- The backbone of a human-sized serving robot: it carries shoulders, head, arms and tray above a sprung base.
- Datum: the middle of its lower end, z up, −y forward.
- It stands on a steel foot plate at z = 0 and carries a steel crossbar, 30 mm square, whose underside is at z = 1,019. Both are welded on.
- A steel waist plate surrounds it from z = 735 to 738 and is welded to it; its opening is cut to suit.
- A plate of electronics bolts to its rear face with three M5 through bolts at x = 0, z = 262, 390 and 530. They must not crush it.
- Worst load: guests leaning on the tray, 129 N m of forward bending over the whole height.
- Indoors, under covers, with some kitchen damp.
- 150 a year.

The load hangs ahead of the column, so the bending is the same 129 N m from top to bottom, and a constant section suits it. I take square steel tube, 30 × 30 × 1.5 mm. It matches the crossbar's width, gives the electronics a flat face and welds easily to the foot, the waist plate and the crossbar. Sawing it to 1,019 mm and drilling it is all the work before welding and powder coating.

The weakest places are the bolt holes, because they pierce the front and rear walls, where bending stress is highest. The holes are 8.1 mm, large enough for an 8 mm sleeve to be welded through the tube, so that the M5 bolts clamp on the sleeve and don't squeeze the walls. Even without counting the sleeve, the section modulus there is about 1,150 mm³, and 129,000 / 1,150 = 112 MPa. S235 yields at 235.

CAD program (build123d, mm):

```python
"""Column."""

from build123d import *

SHOULDER_Z = 1188
PLATE_T = 3
CHASSIS_T = 5
CHASSIS_Z = 107
CHASSIS_TOP = CHASSIS_Z + CHASSIS_T
SPRING_L = 31
BUSH_FLANGE_T = 3
DECK_Z = CHASSIS_TOP + SPRING_L + BUSH_FLANGE_T
DECK_TOP = DECK_Z + PLATE_T
TUBE = 30
TUBE_WALL = 1.5
TUBE_INNER_R = 1
CRUSH_HOLE = 8.1
FOOT_T = 5
COLUMN_Z = DECK_TOP + FOOT_T
COLUMN_L = SHOULDER_Z - TUBE / 2 - COLUMN_Z
RACK_Z = 550
RACK_BOLTS = (-134, -6, 134)


def facing(side, y=0.0, x=0.0, z=0.0):
    """The plane at y that looks backward (1) or forward (-1), with its second axis upright."""
    return Plane((x, y, z), x_dir=(-side, 0, 0), z_dir=(0, side, 0))


def bore_along(plane, d, depth=12):
    """A cutter for a hole through a shell."""
    return Solid.make_cylinder(d / 2, depth, plane.offset(-depth / 2))


def square_tube(plane, wall):
    with BuildSketch(plane) as section:
        RectangleRounded(TUBE, TUBE, TUBE_INNER_R + wall)
        RectangleRounded(TUBE - 2 * wall, TUBE - 2 * wall, TUBE_INNER_R, mode=Mode.SUBTRACT)
    return section.sketch


with BuildPart() as column:
    extrude(square_tube(Plane.XY, TUBE_WALL), COLUMN_L)
    add([bore_along(facing(1, z=RACK_Z + z - COLUMN_Z), CRUSH_HOLE, 2 * TUBE) for z in RACK_BOLTS], mode=Mode.SUBTRACT)

result = column.part
```
